The rear end of a balancing cylinder swings on this pin, which stands out from a robot's cast-iron turret. The boss offers a bore of 50 mm, 72 mm deep, behind which a cored hole of 44 mm goes on into the turret's hollow. From its face, the middle of a roller bearing of 50 × 90 × 28 mm lies 45 mm out, and the bearing's inner ring has to be clamped endwise. A cover closes the bearing's housing 80 mm from the face. The cylinder pulls square to the pin with 24 kN at work and 28 kN on a quick stroke, while it swings through a small angle. Production is 40 a year.

The pin is a cantilever, and the section at the boss's face decides it: 28 kN × 45 mm = 1.26 kN·m, which gives 103 MPa on 50 mm. Tempered 42CrMo4 has a wide margin for a load that comes with every stroke.

The pull is square to the axis, so nothing draws the pin out. A press fit of 0.06 mm over 70 mm therefore holds it alone. A 60 mm collar, 31 mm long, bears on the boss and sets the bearing's place.

The bearing's seat is 0.02 mm over size, and at 27.5 mm it is 0.5 mm shorter than the ring. A washer under an M12 screw in the pin's end then clamps the ring and not the pin. The pin is turned, and both seats are ground, as each has its own fit.

CAD program (CadQuery, mm):

```python
"""Pivot pin."""

import math
import cadquery as cq

PITCH = {12: 1.75}  # ISO 261 coarse

press = 0.02  # a pressed shaft is this much over its bore
firm_press = 0.06
pivot_face = -205
pivot_depth = 70
balancer_y = -250
roller_w = 28  # the bearing's width

edge = 1
collar = pivot_face - balancer_y - roller_w / 2
top = collar + roller_w - 0.5

shank = (
    cq.Workplane("XY")
    .circle((50 + firm_press) / 2)
    .extrude(-pivot_depth)
    .faces("<Z")
    .edges()
    .chamfer(edge)
)
journal = (
    cq.Workplane("XY", origin=(0, 0, collar))
    .circle((50 + press) / 2)
    .extrude(top - collar)
    .faces(">Z")
    .edges()
    .chamfer(edge)
)
pin = (
    cq.Workplane("XY")
    .circle(60 / 2)
    .extrude(collar)
    .edges("%CIRCLE")
    .chamfer(edge)
    .union(shank)
    .union(journal)
)

# M12 tapped hole, with the drill that goes first
d, depth, point = 12, 22, 140
core = round(d - PITCH[d] + 0.01, 1)
deep = depth + 3 * PITCH[d]
tip = deep + core / 2 / math.tan(math.radians(point / 2))
tapped_hole = (
    cq.Workplane("XZ", origin=(0, 0, top))
    .polyline([
        (0, 0),
        (d / 2, 0),
        (d / 2, -depth),
        (core / 2, -depth),
        (core / 2, -deep),
        (0, -tip),
    ])
    .close()
    .revolve(360, (0, 0, 0), (0, 1, 0))
)

result = pin.cut(tapped_hole)
```
